This conductor joins a breaker's trip coil to its fixed phase contact and leads the arc away when the contact opens. Datum: the centre of the silver tip's underside.
- Tip: 3.4 mm square, brazed on top; the moving arm presses it down with 3.2 N, and a 3 mm long case rib stands beneath
- Coil lead: upright 1.6 mm wire, axis 4.8 mm in front and 3.7 mm to the neutral side, straight from 2.9 to 5.4 mm below; to be brazed
- Arc plates: nine, the nearest 3.7 mm behind, upper edges 6.6 mm below
- Beyond them, 22 mm behind the datum, stands the arc's other runner, fed from above
- Room sideways: 5 mm each way, but 4 mm from 1.3 mm behind the datum onwards
- Carries 16 A; breaks 4.5 kA at 230 V
- 2,000,000 a year

One strip of copper, 1.2 x 6.1 mm, does all three jobs: a front leg for the coil, a flat top for the tip, and a horn for the arc. The width comes from the neighbours, since the lead and the tip's far edge are 5.4 mm apart sideways. Its 7.3 mm² carries 16 A at 2.2 A/mm².

The front leg gives the lead a flat face along its whole straight length. The top is flat for 3.3 mm between the bends, 0.1 mm less than the tip's length, and rests on the rib.

At the back the strip folds down by 110° into the horn, which ends about 13 mm below the tip, well past the plates' upper edges. Current runs down the horn and up the other runner, and the field between them drives the arc down into the plates. The horn leans 20° away from the runner, so the arc grows longer as it moves.

It is stamped in a progressive die, with the horn folded last.

The model, in build123d:

```python
"""Fixed contact.

x runs to the back, y up, and z (called w below) away from the neutral side.
The brief's datum, the centre of the tip's underside, lies at (-25, 1.2, 2.65).
"""

from collections import namedtuple
from math import cos, radians, sin
from build123d import *

def polar(radius, angle, centre=(0, 0)):
    return centre[0] + radius * cos(radians(angle)), centre[1] + radius * sin(radians(angle))


Strip = namedtuple("Strip", "path thickness radius span tongue", defaults=[None])  # middle line; w from, to
DRAFT = 0.6
TONGUE_ROOT = 27.35
FIXED_CONTACT = Strip([(-28.4, -6.5), (-28.4, 0.6), (-20.7, 0.6), polar(13, 250, (-20.7, 0.6))], 1.2, 1.2, (-1.3, 4.8))


def figure(*points, radius=0):
    """A polygon; a third number, or radius, rounds a corner."""
    with BuildSketch() as sketch:
        Polygon(*[point[:2] for point in points])
        for x, y, *own in points:
            if rounding := own[0] if own else radius:
                fillet(sketch.vertices().sort_by_distance((x, y, 0))[0], rounding)
    return sketch.sketch


def block(x0, x1, v0, v1, radius=0):
    return figure((x0, v0), (x1, v0), (x1, v1), (x0, v1), radius=radius)


def prism(sketch, start, end, draft=DRAFT):
    """The sketch at w = start, extruded to w = end and narrowing on the way."""
    root = Plane((0, 0, start), z_dir=(0, 0, end - start))
    solids = [Solid.extrude(Pos(Z=start) * face, (0, 0, end - start)) for face in sketch.faces()]
    return [s.draft([f for f in s.faces() if abs(f.normal_at().Z) < 0.5], root, draft) if draft else s for s in solids]


strip = FIXED_CONTACT

with BuildPart() as part:
    with BuildLine(mode=Mode.PRIVATE) as middle:
        FilletPolyline(*strip.path, radius=strip.radius + strip.thickness / 2)
    with BuildSketch(Plane.XY.offset(strip.span[0])):
        trace(middle.edges(), strip.thickness)
    extrude(amount=strip.span[1] - strip.span[0])
    if strip.tongue:  # this strip has none
        x, end = strip.path[0]
        root = TONGUE_ROOT if end > 0 else -TONGUE_ROOT
        tongue = block(x - strip.thickness / 2, x + strip.thickness / 2, root, end)
        add(prism(tongue, *strip.span, 0), mode=Mode.SUBTRACT)
        add(prism(tongue, *strip.tongue, 0))

result = part.part
```
